Needed: 1,500 wheels a year for the third of four reductions in a servo that may jam at full torque.

The wheel is driven by a hardened steel pinion with 10 teeth, module 0.4, 20 degrees, profile shift +0.4, on an axis 9.0 mm away. It passes its torque, up to 0.36 N m at a jam, to a second pinion on its own axis. That one offers a serrated seat 5.53 mm across and 2.3 mm long, the last 0.3 mm of it coned.

Heights from the housing floor: the seat's shoulder is at 2.4 mm, with the seat pointing down; the driving teeth reach from 0.45 to 3.75 mm; another gear passes overhead at 3.0 mm. A shaft 6.7 mm across stands 10.8 mm from the wheel's axis, and the housing pocket is 14.9 mm wide. Greased, about 170 rpm.

Two times 9.0 / 0.4, less the pinion's 10, gives 35 teeth. A profile shift of −0.4 answers the pinion's +0.4. The wheel is then 14.5 mm across and passes the neighbouring shaft by 0.2 mm.

The jam decides the material. The teeth carry 0.36 / 0.007 = 51 N, and over a width of 2 mm that means a contact stress of about 1,360 MPa. Brass would be crushed, so the wheel is 42CrMo4, hobbed and then hardened to 48 HRC.

Two millimetres is also what the seat allows. The wheel fills its straight part, and the coned end stands out below and runs on the floor in the wheel's stead. The bore is 5.5 mm, 0.03 under the seat, so the serrations grip. It is ground after hardening, located from the teeth, so that they run true. The flanks are thinned by 0.03 mm for play.

CAD program (build123d, mm):

```python
"""Third wheel; z = 0 is its lower face, 0.4 mm above the housing floor."""

import math
from collections import namedtuple
from build123d import *

Gear = namedtuple("Gear", "module teeth shift backlash")
PRESSURE_ANGLE = 20
WHEEL_3 = Gear(0.4, 35, -0.4, 0.03)


def tip_d(gear):
    return gear.module * (gear.teeth + 2 + 2 * gear.shift)


def root_d(gear):
    return tip_d(gear) - 4.5 * gear.module


WHEEL_3_T = 2
WHEEL_3_BORE = 5.5


def gear_outline(gear):
    """Involute teeth, the first one centred on +x."""
    alpha, pitch_r = math.radians(PRESSURE_ANGLE), gear.module * gear.teeth / 2
    base_r, tip_r = pitch_r * math.cos(alpha), tip_d(gear) / 2
    root_r = root_d(gear) / 2
    thickness = gear.module * (math.pi / 2 + 2 * gear.shift * math.tan(alpha)) - gear.backlash

    def half_angle(r):
        roll = math.acos(min(base_r / r, 1))
        return thickness / (2 * pitch_r) + math.tan(alpha) - alpha - math.tan(roll) + roll

    def polar(r, angle):
        return r * math.cos(angle), r * math.sin(angle)

    fillet_r, step = root_r + 0.35 * gear.module, 2 * math.pi / gear.teeth
    foot_r = max(base_r, fillet_r)
    radii = [foot_r + (tip_r - foot_r) * (k / 4) ** 1.5 for k in range(5)]
    foot, tip = half_angle(foot_r), half_angle(tip_r)
    with BuildSketch(mode=Mode.PRIVATE) as outline:
        with BuildLine() as tooth:
            for side in (-1, 1):
                Spline([polar(r, side * half_angle(r)) for r in radii])
                if fillet_r < base_r:
                    Line(polar(fillet_r, side * foot), polar(base_r, side * foot))
            RadiusArc(polar(tip_r, -tip), polar(tip_r, tip), -tip_r)
            ThreePointArc(polar(fillet_r, foot), polar(root_r, step / 2), polar(fillet_r, step - foot))
        make_face([e.rotate(Axis.Z, math.degrees(k * step)) for k in range(gear.teeth) for e in tooth.edges()])
    return outline.sketch


gear = WHEEL_3
face = WHEEL_3_T
bore = WHEEL_3_BORE

with BuildPart() as wheel:
    extrude(gear_outline(gear), amount=face)
    Hole(bore / 2)

result = wheel.part
```
